Rear right skin of a drinks kiosk. Datum: booth's front left floor corner; x right, y back, z up.

- Outer faces x 1660 and y 1620, from y 820 round the corner to the door at x 1120; z 140–1950. Posts 40 square stand 2 mm inside at both ends and the corner.
- Rear face: cabinet 400 × 730 inside, centred (x 1365, z 1087), opening outward. Cover hinges, M5: x 1590, z 819, 855, 1319, 1355.
- Rear: main switch (1451, 630), 11 mm shaft, M4 on 48 square; M20 gland (1451, 500); M6 earth stud (1320, 640).
- Rear, below the gland: room-air inlet, at least 0.04 m².
- Right face: two 120 mm fans at y 910 and 1040, z 1750, M4 on 105 square.
- Right: condenser duct mouth y 840–960, z 960–1400; at least 0.02 m² free.
- Grilles must stop a 12 mm finger. 100 a year.

I make both faces from one 2 mm DC01 sheet with a single bend. The fold stiffens the tall corner and saves a visible weld there. Everything is laser cut in the flat, then the sheet is folded, stitch welded to the posts and powder coated.

The cabinet opening is 380 × 710 mm, which leaves a 10 mm rim all round to weld the cabinet against.

For air I use slots of 100 × 8 mm at 14 mm pitch: a finger can't enter, and 6 mm bars remain. Three columns of 20 give the inlet 60 × 800 mm² = 0.048 m². One column of 32 over the duct gives 0.026 m² and spans the mouth's height. The fans get plain 116 mm openings instead, because slots would choke them; wire guards then have to keep fingers out.

Hinge and earth holes are 6.6 mm. For the M5 hinge screws that leaves room to align the cover.

The model, in build123d:

```python
"""Rear wall."""

from types import SimpleNamespace as Sizes
from build123d import *

SKIN = 2
FLOOR_Z = 140
CANOPY_Z = 1950
RIGHT = 1660
REAR = 1620
SEAM_Y = 820  # seam of the right wall
DOOR_X = (520, 1120)
EXHAUST_AT = [(SEAM_Y + u, 1750) for u in (220, 90, -90, -220)]
FAN_HOLES = 105
FAN_BORE = 116
SLOT, GRILLE_PITCH = (100, 8), 14  # air slots, too narrow for a finger
INTAKE = Sizes(left=290, z=330, columns=3, rows=20)  # low in the rear face, below the gland; left belongs to the skin across the door and isn't cut here
DUCT = Sizes(w=320, h=480, z=1180, rim=20, column=90, rows=32)  # from the ice maker's condenser through the right wall, astride the post at its seam
CABINET = Sizes(x=1365, z=1087, w=400, h=730, front=1450)
COVER_W = CABINET.w + 20
COVER_HINGES = [(COVER_W / 2 + 9, v) for v in (-250, 250)]
HINGE_SCREWS = [(6, -18), (6, 18)]
MAINS_U = -86
SWITCH_HOLES = 48
GLAND_AT, SWITCH_AT, EARTH_AT = (CABINET.x - MAINS_U, 500), (CABINET.x - MAINS_U, 630), (1320, 640)
PASS = {2.5: 2.9, 3: 3.4, 4: 4.5, 5: 5.5, 6: 6.6, 8: 9}
X, Y, Z = Vector(1, 0, 0), Vector(0, 1, 0), Vector(0, 0, 1)
ADD = Mode.ADD
CUT = Mode.SUBTRACT
AXES = {"x": (Plane.YZ, X), "y": (Plane.XZ, Y), "z": (Plane.XY, Z)}


def square(w, h=None):
    return [(u * w / 2, v * (h or w) / 2) for u in (-1, 1) for v in (-1, 1)]


def across(axis, level):
    plane, way = AXES[axis]
    return Plane(way * level, plane.x_dir, plane.z_dir)


def outline(plane, corners):
    """A closed sketch; a corner's third number is its radius."""
    with BuildSketch(plane) as sketch:
        Polygon(*[c[:2] for c in corners], align=None)
        for c in corners:
            if len(c) > 2 and c[2]:
                fillet(sketch.vertices().sort_by_distance((c[0], c[1], 0))[0], c[2])
    return sketch.sketch


def prism(axis, corners, start, end, mode=ADD):
    extrude(outline(across(axis, start), corners), end - start, dir=AXES[axis][1], mode=mode)


def slab(axis, w, h, r, start, end, at=((0, 0),), mode=ADD):
    """Rectangles with corner radius r, extruded along an axis."""
    with BuildSketch(across(axis, start)) as sketch:
        with Locations(*at):
            if w == h == 2 * r:
                Circle(r)
            elif r:
                RectangleRounded(w, h, r)
            else:
                Rectangle(w, h)
    extrude(sketch.sketch, end - start, dir=AXES[axis][1], mode=mode)


def disc(axis, d, start, end, at=((0, 0),), mode=ADD):
    slab(axis, d, d, d / 2, start, end, at, mode)


def folded(axis, path, t, start, end, r=None):
    """Sheet that lies to the left of a path, bent to the inside radius r at each corner."""
    r, points = r or t, [Vector(*p) for p in path]
    ways = [(b - a).normalized() for a, b in zip(points, points[1:])]
    face, back = [], []
    for p, a, b in zip(points, [ways[0], *ways], [*ways, ways[-1]]):
        turn, q = a.cross(b).Z, p + Z.cross(a + b) * t / (1 + a.dot(b))
        face.append((p.X, p.Y, (r + t * (turn > 0)) * (a is not b)))
        back.append((q.X, q.Y, (r + t * (turn < 0)) * (a is not b)))
    prism(axis, face + back[::-1], start, end)


def about(centre, spots):
    return [(centre[0] + u, centre[1] + v) for u, v in spots]


def vents(axis, start, end, centre, columns, rows, pitch=20):
    slab(axis, *SLOT, 0, start, end, about(centre, [(120 * (i - (columns - 1) / 2), pitch * (k - (rows - 1) / 2)) for i in range(columns) for k in range(rows)]), CUT)


def intake(x):
    vents("y", REAR - SKIN, REAR, (x, INTAKE.z), INTAKE.columns, INTAKE.rows, GRILLE_PITCH)


def air_outlets(side):
    """The condenser's grille and the fans' openings in the right wall, in front of its seam (-1) or behind it (1)."""
    fans = [at for at in EXHAUST_AT if side * (at[0] - SEAM_Y) > 0]
    vents("x", RIGHT - SKIN, RIGHT, (SEAM_Y + side * DUCT.column, DUCT.z), 1, DUCT.rows, GRILLE_PITCH)
    disc("x", FAN_BORE, RIGHT - SKIN, RIGHT, fans, CUT)
    disc("x", PASS[4], RIGHT - SKIN, RIGHT, [p for at in fans for p in about(at, square(FAN_HOLES))], CUT)


with BuildPart() as part:
    folded("z", [(RIGHT, SEAM_Y), (RIGHT, REAR), (DOOR_X[1], REAR)], SKIN, FLOOR_Z, CANOPY_Z)
    slab("y", CABINET.w - 20, CABINET.h - 20, 5, REAR - SKIN, REAR, [(CABINET.x, CABINET.z)], CUT)
    disc("y", PASS[6], REAR - SKIN, REAR, [p for hinge in about((CABINET.x, CABINET.z), COVER_HINGES) for p in about(hinge, HINGE_SCREWS)], CUT)
    disc("y", 12, REAR - SKIN, REAR, [SWITCH_AT], CUT)
    disc("y", PASS[4], REAR - SKIN, REAR, about(SWITCH_AT, square(SWITCH_HOLES)), CUT)
    disc("y", 20.4, REAR - SKIN, REAR, [GLAND_AT], CUT)  # M20 gland
    disc("y", PASS[6], REAR - SKIN, REAR, [EARTH_AT], CUT)
    intake(CABINET.x)
    air_outlets(1)

result = part.part
```
